- The white outer face of a serving robot's post, seen by guests and wiped daily. It carries no load beyond a passing knock.
- Datum: the middle of the lower joint; heights run up the post, and depths inward from the finished outer face.
- Covers below and above meet it at 0 and 478 mm with 0.6 mm joints. The post is 105 mm wide fore and aft at the lower joint and 94 mm at the upper, evenly about its middle.
- The inner cover's screw wells end at a depth of 10.5 mm, at 114, 286 and 461 mm, each 21.5 mm to either side of the middle. A 2.9 mm tapping screw comes out of each by 7.5 mm.
- The wells and anything that meets them pass through 10.5 mm holes in a metal tube, whose outer face lies 6.5 mm deep. Screw heads on it rise 2.75 mm.
- No fastener may show outside.
- Each robot has a left and a right post: 6,000 a year.

Screw heads on the tube stand 3.75 mm below the finished face, which leaves room for a 3 mm wall and a little air. The cover is therefore a flat, tapering PC-ABS panel, injection moulded.

All screws come from the inner side, so six bosses reach 7.5 mm inward to meet the wells. They are 6.4 mm across at the root, which passes the tube's 10.5 mm holes with about 2 mm to spare all round. Their 2.4 mm pilots leave a boss wall of 2 mm, two thirds of the panel's, to keep sink marks off the white face. The pilots run 0.6 mm past the screw's tip.

Panel and bosses are symmetrical fore and aft. Turned half round, the same moulding fits the other post, so one tool makes all 6,000.

Everything draws straight inward, and the mould needs no slides.

CAD program (OpenSCAD, mm):

```openscad
// Outer post cover, drawn in place on the left post: x points outward and z up the post.
// The middle of the lower joint is at z = 416, and the finished outer face at x = 242.

$fn = 96;

POST_HALF = 57;
POST_TAPER = 0.65;
POST_OUT = 242;
FOOT_SEAM = 416;
KNEE_SEAM = 894;
SEAM = 0.6;
OUTER_WALL = 3;
POST_WELLS = [for (u = [-21.5, 21.5], v = [530, 702, 877]) [u, v]];
BOSS_H = 7.5;
PILOT = 2.4;
PILOT_DRAFT = 0.6;
eps = 0.01;

// Where a well of the inner cover meets a boss of the outer one.
boss_end = POST_OUT - OUTER_WALL - BOSS_H;

// Half the width of the post at height z.
function post_half(z) = POST_HALF - z * tan(POST_TAPER);

// Round bosses at points [y, z], d across at start and narrowing by draft toward end.
module bosses(points, d, start, end, draft = 0) {
    length = abs(end - start);
    for (p = points)
        translate([start, p[0], p[1]])
            rotate([0, end > start ? 90 : -90, 0])
                cylinder(h = length, r1 = d / 2, r2 = d / 2 - length * tan(draft));
}

// The white skin of the post between two seams.
module outer_ribbon(low, high) {
    bottom = low + SEAM / 2;
    top = high - SEAM / 2;
    translate([POST_OUT - OUTER_WALL, 0, 0])
        rotate([90, 0, 90])
            linear_extrude(OUTER_WALL)
                polygon([
                    [-post_half(bottom), bottom],
                    [post_half(bottom), bottom],
                    [post_half(top), top],
                    [-post_half(top), top]
                ]);
}

difference() {
    union() {
        outer_ribbon(FOOT_SEAM, KNEE_SEAM);
        bosses(POST_WELLS, 6.4, POST_OUT - 1, boss_end, 1);
    }
    bosses(POST_WELLS, PILOT + 2 * eps * tan(PILOT_DRAFT), boss_end - eps, boss_end + BOSS_H + 0.6, PILOT_DRAFT);
}
```
